Between a robot's elbow casting and its wrist there is a straight gap to bridge, 273.35 mm from shoulder to shoulder. Measure from the elbow's shoulder.

Both neighbours are aluminium, 75 mm across outside, and each has a round plug 69.94 mm in diameter and 20 long that reaches into your part. Wires with small inline plugs run through it. The worst load is 240 N m of bending or twist, when the elbow's safety clutch slips in a crash; in normal work stiffness and low weight matter most, as everything here hangs on the shoulder. Nothing may work loose or turn. It is outdoors of any housing, in a factory at IP54, and people touch it. One per arm, 3,000 a year.

For stiffness at low weight I put the metal as far out as the neighbours allow: a 75 mm tube, flush with both. It is 6061-T6, turned to length, with a 69.5 mm bore and a 2.75 mm wall. That weighs about 0.45 kg.

Each end is bored to 70 mm for 21 mm, so only the seats need a close size. They are 0.06 mm wider than the plugs, for adhesive. At the seat the section modulus is 9,990 mm³, and 240 N m makes 24 MPa. Even three times that beside a pin hole is far under the alloy's yield of about 275.

Two holes for 3 mm cross pins stand 8 and 14 mm from each end, all on one line. They are reamed through tube and plug after bonding, and keep the ends from turning in normal work should the bond ever fail. They don't replace it in a crash: at 250 MPa of shear, two soft steel pins at a radius of 35 mm hold about 120 N m of twist, half of the 240. The bond has to carry that, and over a seat 70 mm wide and 20 long it sees only 1.6 MPa of shear. An arm whose bond has let go must be taken out of use.

CAD program (build123d, mm):

```python
"""Forearm tube."""

from functools import cache
from math import cos, radians, sin
from build123d import *

FOREARM = 392.25
MODULE_SIZES = dict(  # (large, small)
    body_d=(117, 76),
    port_d=(116, 75),
    port=(70.5, 46),  # seam of the side port
    seam=(-65.35, -47),  # seam of the output
    mouth=(-58.3, -39.6),  # the housing's end at the output; with the slide ring pushed against it, a spanner 4 thick reaches the screws
    blend=(6, 5),
    rim=(41, 25),  # the slanted rim, where it crosses the axis
    slant=(17.5, 20),
    top=(70, 56),
    crown=(2.5, 1.2),
    cap_edge=(7, 8),
    cap_wall=(2.2, 1.8),
    wall=(3, 2.4),
    # keyhole coupling
    lip=(1.1, 1.7),
    spigot_d=(112, 72),
    spigot=(5, 4.5),
    coupling_pcd=(100, 63),
    screw=(4, 3),
    coupling_screw=(16, 12),
    washer=(0.8, 0.5),
    keyhole_d=(8.5, 6.7),
    twist=(7, 9),
    window_d=(26, 18),
    window_w=(19, 13),
    window_top=(42, 26),
    slide_ring_d=(113, 72.4),
    flat_ring_bore=(112.1, 71.7),
    # hat-type strain wave gear, sizes 25 and 14
    gear_d=(110, 70),
    gear_pcd=(102, 64),
    gear_angles=(range(15, 360, 30), range(0, 360, 45)),
    gear_screw=(35, 25),
    gear_seat=(-28, -20),
    gear_face=(-50, -36.5),
    hat_brim=(3.3, 2.4),
    hat_bore=(88, 48),
    race_d=(91, 56),
    spline_d=(85, 50),
    spline_face=(-62, -43.5),
    spline_pcd=(77, 44),
    spline_screws=(16, 8),
    pilot_d=(68, 38),
    cam_d=(61.3, 34.8),
    cam_w=(11, 6.5),
    cam_pcd=(23.5, 15.2),
    cam_screw=(3, 2),
    sleeve=((31, 35), (19.6, 22)),  # the wave generator's: bore, seal track
    sleeve_seal_d=(42, 28),
    # frameless motor, its shaft and bearings (bore, outside, width)
    stator_d=(85, 50),
    stator_bore=(54, 30.6),
    stack=((-15, 8), (-7, 7)),
    winding=(7, 4.4),
    front_bearing=((30, 42, 7), (20, 27, 4)),
    retaining_ring=((43.5, 0.9, 0.8, 2.2), (27.95, 0.6, 0.53, 1.5)),  # groove and its width, the ring's thickness and wall
    rear_bearing=((25, 37, 7), (17, 26, 5)),
    seal_d=(37, 26),
    carrier_d=(92, 54),
    carrier=(4.5, 3.5),
    carrier_flange=(2, 1.5),
    shaft_bore=(17, 10.5),
    tail_d=(22, 14),
    axle_d=(15.875, 9.525),  # 5/8 and 3/8 inch tube
    axle_bore=(13.4, 7.4),
    axle_bearing=((15, 21, 4), (9, 14, 4.5)),
    grommet=((3.7, 7, 12), (2.1, 5, 7)),  # bore, square neck, height
    tie_drop=(4.5, 2.8),  # from the output's face to the tie on the wire bush
    deck=(19.5, 15.5),  # top of the motor's barrel
    # The brake star's clutch runs dry. At a friction of 0.3 to 0.35 it slips at 205 to 240 and 38 to 45 N m at the joint,
    # between the drives' peak and the gears' momentary limit of 284 and 54
    star_hub_d=(29, 21),
    star_arm=((10, 9.5, 0.4, 15), (6, 6, 0.15, 8)),  # radius and width of its root, bulge of its flanks, blend into the hub
    clutch_d=(35.6, 26.2),
    friction_washer=(0.76, 0.61),
    keyway=(1, 0.8),  # depth
    disc_spring=((22.4, 34.6, 0.5), (14.3, 25.7, 0.4)),  # bore, outside, thickness
    disc_springs=(2, 1),  # nested
    disc_spring_free=(1.2, 0.9),
    disc_spring_load=(118, 63),  # N each, fitted on the flat top of their curve, where the stack's tolerance hardly tells
    circlip=((21, 1.2, 2.8, 4.2), (13.4, 1, 2.1, 3.5)),  # DIN 471: groove, thickness, back, lugs
    # under the cap, with angles from the side port
    post_r=(50, 30.5),
    posts=((45, 135, 225, 315), (60, 180, 300)),
    ribs=((60, 75, 90, 105, 120, 195, 240, 255, 270, 285, 300), (90, 225, 270)),
    brake_r=(48, 28.5),
    brake_angle=(152, 112.5),
    lead_angle=(-12, 152),
    lead_w=(9.525, 6.35),
    board_d=(108, 68.8),
    board_w=(80, 80),
    hub_d=(34, 25),
    disc_d=(45, 36),
    disc_lines=(1280, 1000),  # both at the read head's pitch of 0.1
    magnet_hub_d=(22, 15),
    cover_keyhole=((14, 9.6), (9, 6.2)),  # diameter, and how far off the axis
    head_angle=(180, 240),
    reader_angle=(220, 30),
    cap_standoff=(12, 6),
    pad=((4, -30, 26, 16), (-20.8, 0.8, 9, 16)),  # x, y, length and width of the power stage
    sockets=({
        "axle power": (35, 12.5, 0), "axle bus": (42, 24, 90), "port power": (41, -21, 180), "port bus": (45, 15.5, 90),
        "motor": (33.5, 0, 90), "brake": (-47, 7, 90), "encoder": (-42, -7, 90), "reader": (-43.5, -17, 90), "wrist power": (33.5, 23.5, 180)}, {
        "axle power": (2.2, 25.6, -7), "axle bus": (3.8, -27, 8), "port power": (20.5, -14.5, 145), "port bus": (25, 11.5, 0),
        "motor": (-18, 13.8, 52), "brake": (-29, 7.5, 75), "encoder": (-25.5, -16, 122), "reader": (19.5, 17.8, 0)}),
    rated=(108, 11),
    peak=(150, 28),
)
TIGHT = 0.02  # interference of a press fit
LEAD_IN = 0.4
PIN_D = 3
PILOT = 1.5
WIRE_BUSH_WALL, WIRE_BUSH_L, WIRE_BUSH_SEAT = 2, 2, 0.8
TIE_W = 2.5
TIE_BARB = 0.8
WAVE_GAP = 0.6  # for the bearings' wave spring, which is drawn flat
DISH = 0.17  # what is left of a fitted disc spring's cone
STAR_T = 1.52
STAR_GAP = 0.6
PLUNGER_D = 2
PIN_HEAD_T = 2.5
BRAKE_STROKE = 3
SINK_T, SPACER, BOARD_T, STANDOFF, COVER_T = 2.28, 3, 1.6, 13, 1.52
DISC_T = 0.6
MAGNET_T = 2.5
READER = (7, 14, 4.4)  # output encoder's head


class Size:
    """One column of the table, and the levels that follow from it."""

    def __init__(self, name, column):
        self.name = name
        vars(self).update({key: pair[column] for key, pair in MODULE_SIZES.items()})
        self.r = self.body_d / 2
        self.port_face = self.port - self.spigot
        self.head_face = self.seam + self.lip
        self.gap = self.mouth - self.head_face
        self.coupling_thread = self.coupling_screw - self.washer - self.lip - self.spigot + 1.2
        self.plate_seat = self.gear_seat + self.carrier_flange
        self.gear_thread = self.gear_screw - (self.plate_seat - self.gear_face) + 1.2
        self.cam_z = self.spline_face + PILOT + 1
        self.nose = self.cam_z + self.cam_w - 1
        self.front_z = self.gear_seat + 0.5
        self.rear_z = self.stack[1] + 1.5
        self.rear_top = self.rear_z + self.rear_bearing[2]
        self.front_top = self.front_z + self.front_bearing[2]
        self.ring_groove = (self.retaining_ring[0], self.front_top - 0.05, self.front_top - 0.05 + self.retaining_ring[1])  # diameter, from, to
        self.pilot_top = self.spline_face + PILOT
        self.axle_z = self.seam - self.spigot + 1.4
        self.star_z = self.deck + PIN_HEAD_T + STAR_GAP
        self.star_r = self.brake_r - PLUNGER_D / 2 - 0.8
        self.shoulder = self.star_z - self.friction_washer
        self.spring_z = self.star_z + STAR_T + self.friction_washer
        self.clip_z = self.spring_z + self.disc_springs * self.disc_spring[2] + DISH
        self.clip_groove = (self.circlip[0], self.clip_z - 0.1, self.clip_z + self.circlip[1])  # diameter, from, to
        self.sink_z = self.deck + PIN_HEAD_T + BRAKE_STROKE
        self.sink_top = self.sink_z + SINK_T
        self.lead_slot = (self.stator_d / 2 + 1, 5, self.stack[1] - 0.5)  # radius of its middle, length, floor
        self.lead_nose = self.stator_d / 2 - 0.4
        self.board_z = self.sink_top + SPACER
        self.board_top = self.board_z + BOARD_T
        self.disc_z = self.sink_top + 10
        self.disc_top = self.disc_z + DISC_T
        self.axle_bearing_z = self.disc_top - self.axle_bearing[2]
        self.shaft_end = self.axle_bearing_z - 1
        self.set_screw_z = self.shaft_end - 2.1
        self.keyway_floor = self.tail_d / 2 - self.keyway
        self.disc_pcd = self.hub_d - 4.5
        self.disc_bore = self.axle_bearing[1] + 2
        self.head_r = self.disc_d / 2 + 5
        self.cover_z = self.board_top + STANDOFF
        self.magnet_screw_z = self.disc_top + 1.8
        self.magnet_z = self.disc_top + 3
        self.magnet_d = self.tail_d + 6
        self.reader_r = self.magnet_d / 2 + 0.5 + READER[0] / 2
        self.axle_top = self.magnet_z + MAGNET_T
        self.cap_floor = self.cover_z + COVER_T + self.cap_standoff
        self.wire_r = self.board_d / 2 - 3
        self.grip_z = self.cover_z + self.grommet[2] - TIE_BARB - TIE_W / 2
        self.barb_z = WIRE_BUSH_L - WIRE_BUSH_SEAT - self.tie_drop - TIE_W / 2 - 0.2
        self.lug_faces = (self.axle_bore / 2 + 0.1, self.axle_bore / 2 + WIRE_BUSH_WALL - 0.25)  # from the axis
        self.rim_plane = Plane(origin=(0, 0, self.rim), x_dir=(cos(radians(self.slant)), 0, sin(radians(self.slant))),
                               z_dir=(-sin(radians(self.slant)), 0, cos(radians(self.slant))))
        self.port_plane = Plane(origin=(self.port, 0, 0), x_dir=(0, 0, 1), z_dir=(1, 0, 0))
        # machined bores from the output end (diameter, up to z): slide ring, gear, the bearing plate's pilot, stator, rear bearing
        self.bores = [(self.slide_ring_d + 0.2, self.mouth + 7.2), (self.gear_d, self.plate_seat),
                      (self.carrier_d, self.gear_seat + self.carrier + 0.3), (self.stator_d, self.stack[1]),
                      (self.rear_bearing[1], self.rear_top + WAVE_GAP)]
        self.bore_mouths = [self.mouth, *[z for _, z in self.bores[:3]], self.rear_z - 0.5]


SMALL = Size("Small", 1)
FORE_D, FORE_START, FORE_COLLAR = 75, 64, 1.5
FORE_BORE, FORE_SEAT_D, FORE_SEAT = 69.5, 70, 20
FORE_FLANGE = SMALL.lip + SMALL.gap + FORE_COLLAR
FORE_L = FOREARM - SMALL.port - FORE_FLANGE - FORE_START
CROSS_PINS = (8, 14)  # from a tube's end
DOWN = (Align.CENTER, Align.CENTER, Align.MAX)
OUTWARD = Rot(0, 90, 0)  # turns z to +x


def section(outside, inside=(), rounds=0):
    """Half section about z, from the outside and the bore as (diameter, z), both with z rising."""
    back = list(inside)[::-1] or [(0, outside[-1][1]), (0, outside[0][1])]
    with BuildSketch(Plane.XZ) as half:
        Polygon(*[(d / 2, z) for d, z in [*outside, *back]], align=None)
        if rounds:
            fillet(half.vertices().filter_by(lambda v: v.X > 0), rounds)
    return half.sketch


def lead_in(d, z, way, c=LEAD_IN):
    """A chamfered edge in a profile: way 1 starts a diameter at z, -1 ends it; c is negative in a bore."""
    return [(d - 2 * c, z), (d, z + way * abs(c))][::way]


def hole(d, depth):
    Cylinder(d / 2, depth, align=DOWN, mode=Mode.SUBTRACT)


def tube_profile(d, bore, seat_d, seat, length):
    inside = [*lead_in(seat_d, 0, 1, -0.3), (seat_d, seat + 1), (bore, seat + 1.5),
              (bore, length - seat - 1.5), (seat_d, length - seat - 1), *lead_in(seat_d, length, -1, -0.3)]
    return [(d, 0), (d, length)], inside


FOREARM_TUBE = tube_profile(FORE_D, FORE_BORE, FORE_SEAT_D, FORE_SEAT, FORE_L)
FOREARM_PINS = [*CROSS_PINS, *[FORE_L - z for z in CROSS_PINS]]


def cross_pins(d, heights):
    return [Pos(d / 2, 0, z) * OUTWARD for z in heights]


@cache
def make_forearm_tube():
    with BuildPart() as tube:
        revolve(section(*FOREARM_TUBE), Axis.Z)
        with Locations(cross_pins(FORE_D, FOREARM_PINS)):
            hole(PIN_D - TIGHT, 10)
    return tube.part


result = make_forearm_tube()
```
